This part joins the upper tube of a robot arm to its shoulder housing. Heights are from the plane where the part meets the housing.

1. The housing has a ring of teeth at 12° pitch with 30° flanks, between 106 and 122 mm diameter, and one wide recess that sets the angle. The teeth rise 1.2 mm above the meeting plane, and the recess goes 1.4 mm below it.
2. A wedge clamp with 30° flanks grips both lips. It has a 123 mm groove root and a 117 mm bore. Keep 7 mm of height free for it and its seal.
3. The tube starts at 40 mm. It is 108 mm outside and bored to 102 mm for 26 mm, with a keyway 3 mm wide, 1.4 mm deep and 8 mm long from its end, in line with the recess.
4. Tube and part stay joined for life.
5. The connection carries 300 Nm of bending in use, and 600 Nm when a brake slips.
6. Wires with plugs pass through the middle.
7. The outside blends from the housing's 150 mm branch to the tube without ledges that hold dirt.
8. 5,000 are needed a year.

Nearly everything here is round, so the part is turned from 6061-T6. Then the teeth and key seat are cut and it is anodised.

The toothed lip is 122 mm across, with a 116 mm neck behind it for the clamp. One tooth gap is left uncut, and that wide tooth fits the housing's recess. Neck corners have 1 mm radii.

For the permanent joint I chose adhesive, since screws would weaken a thin tube. The spigot is 25 mm long and leaves a 0.04 mm bond line. At 600 Nm the shear on the most loaded side, averaged along the lap, is about M/(πr²L) = 3 MPa. It is higher at the ends of the lap, but lap-shear strengths are averages too, and for a structural adhesive 3 MPa is low. A key holds the angle while it cures.

Outside, a 150 mm rim 8 mm high flares down to 108 mm over 19 mm. Inside, the 106 mm bore narrows through a 45° cone to 96 mm, so plugs don't catch. The spigot keeps a wall of about 3 mm, and 1.2 mm under the short key seat.

The model, in build123d:

```python
"""Upper arm shoulder end."""

from functools import cache
from math import cos, radians, sin, tan
from build123d import *

CLEAR = {2: 2.2, 3: 3.4, 4: 4.5, 5: 5.5, 6: 6.6}  # ISO 273
WIDE_SLIP = 0.04
BOND = 0.04
LEAD = 0.4  # lead-in chamfer


class Sizes:
    def __init__(self, **sizes):
        vars(self).update(sizes)


LIGHT = Sizes(name="Light", bearing="6805", journal=12.5, race=18.5, collar=14, seat=12, bore=8.5, pilot_bearing="6801", tube=6, flat=11.5, groove=11.45, circlip=1.2,
              pilot_race=10.5, glue=0.02, hub=3, key=6, ring=20, retainer=17, star=20, lug=28.5, catch=27, grommet=5.5, slots=(10.5, 15.5))
HEAVY = Sizes(name="Heavy", bearing="6807", journal=17.5, race=23.5, collar=19, seat=16, bore=11, pilot_bearing="6803", tube=8.5, flat=15.2, groove=15.15, circlip=1.5,
              pilot_race=13, glue=0.025, hub=4.2, key=8, ring=25, retainer=25, star=27, lug=35, catch=33, grommet=8, slots=(12, 16.5))  # groove and circlip: DIN 471
BEARING_WIDTH = 7
KEY = 3
SHAFT_KEYWAY = 1.8
BOARD = 1.6
POST = 25
PLATE = 1.5
SOLENOID_AT = -3
SOLENOID_ANGLE = 225
SOCKET_ANGLES = {"J1": -27, "J2": 19, "J3": 39, "J4": -84, "J5": 90, "J6": 252}


class Module(Sizes):
    """One size of joint. Its z runs from the output to the lid, x along the branch, from where the two axes cross."""

    def __init__(j, **sizes):
        super().__init__(**sizes)
        j.mid = -j.out - j.band / 2  # middle of the connection at the output
        j.spline_at = -j.out + j.flange
        j.rollers_at = j.spline_at + j.spline_width
        j.cam_at = j.spline_at + 1.5
        j.hub_at = j.cam_at + j.head.hub  # the wave generator's hub is set back behind its circlip
        j.hub_end = j.hub_at + j.spline_width
        j.seal_at = -j.out + j.seal_depth
        j.hat_at = j.rollers_at + j.rollers_width + 0.5
        j.shoulder = j.hat_at + j.hat + j.plate
        j.stack_at = j.shoulder + 1 + j.winding
        j.stack_end = j.stack_at + j.stack
        j.back = j.stack_end + j.winding + 2  # underside of the rear wall
        j.front_bearing_at = j.shoulder - 0.5 - BEARING_WIDTH
        j.plate_at = j.board_at + BOARD + POST
        j.socket_angles = {**SOCKET_ANGLES, "J7": j.reader_angle + 5}
        j.lid_seats = [Rot(0, 0, a) * Pos(j.posts, 0, j.plate_at + PLATE + length) for a, length in zip(j.post_angles, j.lid_posts)]
        j.gear_thread = j.gear_screw[1] - (j.rollers_width + j.hat + j.plate) + 1.5
        j.boss_top = j.shoulder + j.gear_thread + 1.6 * j.gear_screw[0]
        j.sockets = j.posts - 0.5  # circle of the drive board's sockets
        j.board = j.radius - j.wall - 1.5
        j.board_grommet = j.board - 0.75 * j.head.grommet
        j.lead_hole = max(j.head.race + 2.5 + j.lead_way, j.stator - 9)
        j.solenoid_at = j.board_at + SOLENOID_AT
        j.solenoid_hole = j.solenoid_at - j.back + 0.5  # reamed through the rear wall
        j.solenoid = Rot(0, 0, SOLENOID_ANGLE) * Pos(j.head.catch, 0, j.solenoid_at)


LARGE = Module(name="Large", head=HEAVY, radius=75.5, out=81, side=81, band=14, rim=60, slant=18, top=93, top_slant=5, lid_taper=(2.4, 4.5), lid_edge=10,
               wall=4, flange=9, land=64, seal=7, seal_depth=1.5, spline=55, spline_width=14, flex=40.5, rollers=57, rollers_width=19, gear=71, hat=3.5, plate=5,
               gear_circle=66, gear_screw=(5, 35), output_circle=48, output_screw=(5, 30), floor=8, output_screws=16, register=53.5,
               stator=50, gap=30, stack=36, winding=6, board_at=36, brake_strip=0.9, lead_way=7, supply_bore=3.2, arch=16,
               posts=65, post_angles=(55, 150, 210, 305), lid_posts=(18, 10, 10, 18), reader_angle=175,
               bore=53, neck=58, lip=61, teeth=30, clamp=73.5, clamp_screw=66.5,
               gear_size=32, rated=280, peak=330, speed=120, motor=(3.5, 5), amps=14.5)
BRANCH_STEP = 0.5  # a branch is this much slimmer than its barrel
FLANK, TOOTH, KEY_RECESS, LIP_BACK, NECK_ROOT = 30, 1.2, 1.4, 2.7, 1  # toothed flanges
SPIGOT, COLLAR, COLLAR_END, BUTTON_AT, BUTTON_SEAT, SUNK_AT, SUNK_SEAT = 38, 42.7, 5, -0.25, 40.2, 0.4, 42.4
SEAT_WIDTH, SEAT_CORNER = 12, 2.2  # milled seats in place of round counterbores
BUTTON_ANGLES, SUNK_ANGLES = range(18, 360, 36), (0, 144)  # the two sunk screws fit one way only
COLLAR_SCREWS = [*((a, BUTTON_AT) for a in BUTTON_ANGLES), *((a, SUNK_AT) for a in SUNK_ANGLES)]
UPPER_TUBE = 54
LINK_WALL = 3
LAP = 25
TUBE_KEY = LIGHT.key
TUBE_KEY_AT = 4
SHOULDER_END = Sizes(module=LARGE, tube=UPPER_TUBE, rim=8, flare=19, length=40, key=0)


def polar(radius, angle, z=0):
    return Vector(radius * cos(radians(angle)), radius * sin(radians(angle)), z)


def outline(corners, plane=Plane.XZ):
    """A closed sketch, by default the half section of a round piece. A corner is (r, z), (r, z, chamfer) or (r, z, "R", radius)."""
    with BuildSketch(plane) as sketch:
        with BuildLine():
            Polyline([c[:2] for c in corners], close=True)
        make_face()
        for c in corners:
            corner = sketch.vertices().sort_by_distance(c[:2])[0]
            if len(c) == 3:
                chamfer(corner, c[2])
            elif len(c) == 4:
                fillet(corner, c[3])
    return sketch.sketch


def boss(radius, height, mode=Mode.ADD):
    Cylinder(radius, height, align=(Align.CENTER, Align.CENTER, Align.MIN), mode=mode)


def radial(radius, angle, z):
    return Plane(polar(radius, angle, z), x_dir=(0, 0, 1), z_dir=polar(1, angle)).location


def lip_back(j, radius):
    return LIP_BACK + (j.lip - radius) * tan(radians(FLANK))


def plug_corners(j):
    """A toothed flange or a spigot, from the bore round to the neck."""
    if j.teeth:
        return [(j.bore, -TOOTH), (j.lip, -TOOTH), (j.lip, LIP_BACK), (j.neck, lip_back(j, j.neck), "R", NECK_ROOT), (j.neck, j.band / 2, "R", NECK_ROOT)]
    return [(j.bore, -COLLAR_END, LEAD), (SPIGOT - WIDE_SLIP, -COLLAR_END, LEAD), (SPIGOT - WIDE_SLIP, COLLAR_END)]


def groove_root(j, radius):
    """Depth of a tooth gap under the middle plane."""
    return radius * tan(radians(90 / j.teeth)) * tan(radians(FLANK))


def groove_angles(j, plug):
    return [360 * (k + (0 if plug else 0.5)) / j.teeth for k in range(plug, j.teeth)]


@cache
def connection_cuts(j, plug):
    """Tooth gaps (the plug has one wide tooth, the socket its recess), or the radial screw holes."""
    with BuildPart() as cuts:
        if j.teeth:
            near, far = j.bore - 1, j.lip + 1
            root, high = -groove_root(j, near), TOOTH + 1
            half = (high - root) / tan(radians(FLANK))
            vee = outline([(0, root), (half, high), (-half, high)], Plane.YZ.offset(near))
            gap = Solid.extrude(vee.face(), (far - near, 0, -groove_root(j, far) - root))
            with Locations([Rot(180 * plug, 0, a) for a in groove_angles(j, plug)]):
                add(gap)
            if not plug:
                edge = [tuple(polar(r, way * 180 / j.teeth))[:2] for r, way in ((near, -1), (far, -1), (far, 1), (near, 1))]
                extrude(outline(edge, Plane.XY.offset(-KEY_RECESS)), KEY_RECESS + high, dir=(0, 0, 1))
        elif plug:
            with Locations([radial(j.bore - 1, *screw) for screw in COLLAR_SCREWS]):
                boss(2, 8)
        else:
            with Locations([radial(SPIGOT - 1, *screw) for screw in COLLAR_SCREWS]):
                boss(CLEAR[4] / 2, 6)
            with BuildSketch(), PolarLocations(BUTTON_SEAT + 3, len(BUTTON_ANGLES), BUTTON_ANGLES[0]):
                RectangleRounded(6, SEAT_WIDTH, SEAT_CORNER)
            extrude(amount=j.band / 2, both=True)
            with Locations([radial(SUNK_SEAT - 2.5, a, SUNK_AT) for a in SUNK_ANGLES]):
                Cone(2, 5, 3, align=(Align.CENTER, Align.CENTER, Align.MIN))
    return cuts.part


def cut_key_seat(place, length):
    with BuildSketch(Plane(place)) as seat:
        SlotOverall(length, KEY)
    extrude(seat.sketch, KEY, mode=Mode.SUBTRACT)


def tube_end_section(end):
    j, spigot = end.module, end.tube - LINK_WALL - BOND
    shoulder, rim, inner = j.band / 2, j.radius - BRANCH_STEP, end.tube - LINK_WALL - 3
    neck = [] if j.teeth else [(COLLAR, COLLAR_END), (COLLAR, shoulder)]
    turn = shoulder + end.rim + (end.flare / 3 if inner < j.bore else 0)
    return outline([*plug_corners(j), *neck, (rim, shoulder, LEAD), (rim, shoulder + end.rim, "R", 2),
                    (end.tube, shoulder + end.rim + end.flare, "R", 8), (end.tube, end.length), (spigot, end.length),
                    (spigot, end.length + LAP, 1), (inner, end.length + LAP, 0.5), (inner, turn + abs(inner - j.bore)), (j.bore, turn)])


def tube_key_place(end):
    return radial(end.tube - LINK_WALL - SHAFT_KEYWAY, end.key, end.length + TUBE_KEY_AT)


end = SHOULDER_END

with BuildPart() as flange:
    revolve(tube_end_section(end), Axis.Z)
    add(connection_cuts(end.module, True), mode=Mode.SUBTRACT)
    cut_key_seat(tube_key_place(end), TUBE_KEY)

result = flange.part
```
